A gas balancer pushes on a robot's lower arm near the shoulder. Its eye sits between a boss on the arm and this part, which holds the outer end of the eye's pin. Coordinates: x along the arm and y across it from the shoulder axis, z outward.

- Eye: 40 mm wide, z 165 to 205, on an axis at (20, 132). It swings. The pin is 25 mm thick and its outer end lies at z 256, under a 68 mm cap with three M6 screws on a 46 mm circle.
- The arm offers one milled pad, 126 mm across, at (285, 45), z 229. Beyond it the arm's cast surface rises along x, to z 232 at x 359.
- The balancer's body swings beneath and reaches z 229.
- A conduit clamp sits outside at (185, 50), with M8 screws at y 22 and 78.
- Load: half of the balancer's 15 to 18 kN. Its direction turns by about 100° against the arm, and it makes up to 2,100 N m about the pad's centre.
- The two pin bores must line up. 300 a year.

The pin and the pad lie 279 mm apart and on different levels, so the part is a plate with a boss at one end and a pad at the other. Sand-cast ductile iron gives that without a core. The 21 mm plate, z 235 to 256, clears the balancer's body by 6 mm and the arm by 3. Its rim reaches x 359, where the arm's cast surface lies at z 232: a 24 mm plate would lie level with that, and the two raw castings could touch before the pad seats. 21 mm are strong enough: 2,100 N m in the plate's plane give 31 MPa over a width of 140 mm, and 9 kN at the boss's inner end, 40 mm from the plate's middle, give 49 MPa over 100 mm. Even together that is a third of the 250 MPa at which ductile iron yields. The plate's outline is a rounded triangle round the pad, the pin and a third corner near the shoulder axis, with 4° of draft and a small triangular window.

The boss reaches inward to z 205.2, which leaves the eye 0.2 mm, and holds the pin over 50.8 mm.

Four M16 screws of class 12.9 on a 92 mm circle hold the pad. At 100 kN each they resist 4 × 100 × 0.15 × 46 mm = 2.8 kN m by friction, against 2.1. The direct load, 7.5 kN at that angle, takes its share too: the worst screw carries up to 2.1 / (4 × 0.046) + 7.5 / 4 = 13.3 kN of the 15 that its friction holds. Class 8.8 gives only some 80 kN, which holds 12, and would slip. Locating dowels fitted first would fight the pin over alignment. So the pin goes in first, then two 10 mm spring pins, which give a little, and the screws are tightened last. Cap and clamp have threads in the outer face.

The model, in FreeCAD:

```python
"""Balancer ear."""

import math
import FreeCAD as App
import Part
from FreeCAD import Vector

DRAFT = 2


def polar(radius, angle):
    return radius * math.cos(math.radians(angle)), radius * math.sin(math.radians(angle))


def ring(circle, count, start=0.0, about=(0, 0)):
    points = [polar(circle / 2, start + 360 * k / count) for k in range(count)]
    return [(about[0] + x, about[1] + y) for x, y in points]


SPRING_PIN = 10
BALANCER_T = 185
BALANCER_EYE = 40
BALANCER_LUG = (20, 132)
HOLDER_BOLTS = [(0, 28), (0, -28)]
CAP_BOLTS = ring(46, 3, 90, BALANCER_LUG)
BALANCER_PIN_D = 25
LUG_BOSS_R = 29
LUG_T = BALANCER_T - BALANCER_EYE / 2 - 0.2
EAR_AT, EAR_PAD_R, EAR_SEAT_T, EAR_T = (285, 45), 62, 229, (235, 256)  # the plate's rim passes 3 above the arm's cast surface
EAR, EAR_WINDOW = [(80, -5, 75), (*EAR_AT, 74), (*BALANCER_LUG, 50)], [(45, 20, 8), (62, -28, 8), (98, 2, 8)]
EAR_BOLTS, EAR_PINS = ring(92, 4, 45, EAR_AT), ring(92, 2, 0, EAR_AT)
CONDUIT_Y = 50
HOLDER_X = 185
EAR_BOSS_T = LUG_T + BALANCER_EYE + 0.4


def belt(corners, inset=0.0, z=0.0):
    """The outline round corners (x, y, radius), listed against the clock."""
    rounds = [(Vector(x, y, z), r - inset) for x, y, r in corners]
    outs = []
    for (a, ra), (b, rb) in zip(rounds, rounds[1:] + rounds[:1]):
        way, sine = (b - a).normalize(), (ra - rb) / (b - a).Length
        outs.append(way * sine + Vector(way.y, -way.x, 0) * math.sqrt(1 - sine * sine))
    edges = []
    for i, (centre, r) in enumerate(rounds):
        before, out = outs[i - 1], outs[i]
        onward, next_r = rounds[(i + 1) % len(rounds)]
        start, end = centre + before * r, centre + out * r
        middle = centre + (before + out).normalize() * r
        edges.append(Part.Arc(start, middle, end).toShape())
        edges.append(Part.LineSegment(end, onward + out * next_r).toShape())
    return Part.Wire(edges)


def slab(corners, z0, z1, mid, draft=DRAFT):
    """A cast wall from z0 to z1: widest at mid, drafted from there."""
    slope = math.tan(math.radians(draft))
    return Part.makeLoft([belt(corners, abs(z - mid) * slope, z) for z in (z0, z1)], True, True)


def drum(at, radius, z0, z1, draft=DRAFT):
    """A round boss, widest at z1."""
    height = z1 - z0
    return Part.makeCone(radius - height * math.tan(math.radians(draft)), radius, height, Vector(*at, z0))


def drill(at, d, z0, z1):
    return Part.makeCylinder(d / 2, z1 - z0, Vector(*at, z0))


def level(edge, z):
    return all(abs(v.Z - z) < 1e-4 for v in edge.Vertexes)


# plate with its rounded rim
bottom, top = EAR_T
ear = slab(EAR, bottom, top, bottom, 4)
ear = ear.makeFillet(10, [e for e in ear.Edges if level(e, top)])

# window, rounded where it opens in the top face
ear = ear.cut(slab(EAR_WINDOW, bottom, top + 1, top + 1, 4))
window_at = Vector(80, -5, top)
rim = [e for e in ear.Edges
       if level(e, top) and all((v.Point - window_at).Length < 58 for v in e.Vertexes)]
ear = ear.makeFillet(3, rim)

# seat pad and lug boss, up to their machined faces
ear = ear.multiFuse([
    drum(EAR_AT, EAR_PAD_R, EAR_SEAT_T, bottom),
    drum(BALANCER_LUG, LUG_BOSS_R, EAR_BOSS_T, bottom),
]).removeSplitter()

holes = []
for p in EAR_BOLTS:  # M16, counterbored
    holes.append(drill(p, 17.5, EAR_SEAT_T - 1, top + 1))
    holes.append(drill(p, 26, top - 16, top + 1))
for p in EAR_PINS:
    holes.append(drill(p, SPRING_PIN, EAR_SEAT_T - 1, top + 1))
holes.append(drill(BALANCER_LUG, BALANCER_PIN_D, EAR_BOSS_T - 1, top + 1))
for p in CAP_BOLTS:  # M6, 13 of thread in a hole 16 deep
    holes.append(Part.makeCone(0, 2.5, 1.5, Vector(*p, top - 17.5)))
    holes.append(drill(p, 5, top - 16, top + 1))
    holes.append(drill(p, 6, top - 13, top + 1))
for x, y in HOLDER_BOLTS:  # M8, threaded right through
    holes.append(drill((HOLDER_X + x, CONDUIT_Y + y), 8, bottom - 1, top + 1))
for hole in holes:
    ear = ear.cut(hole)

result = ear
Part.show(result)
```
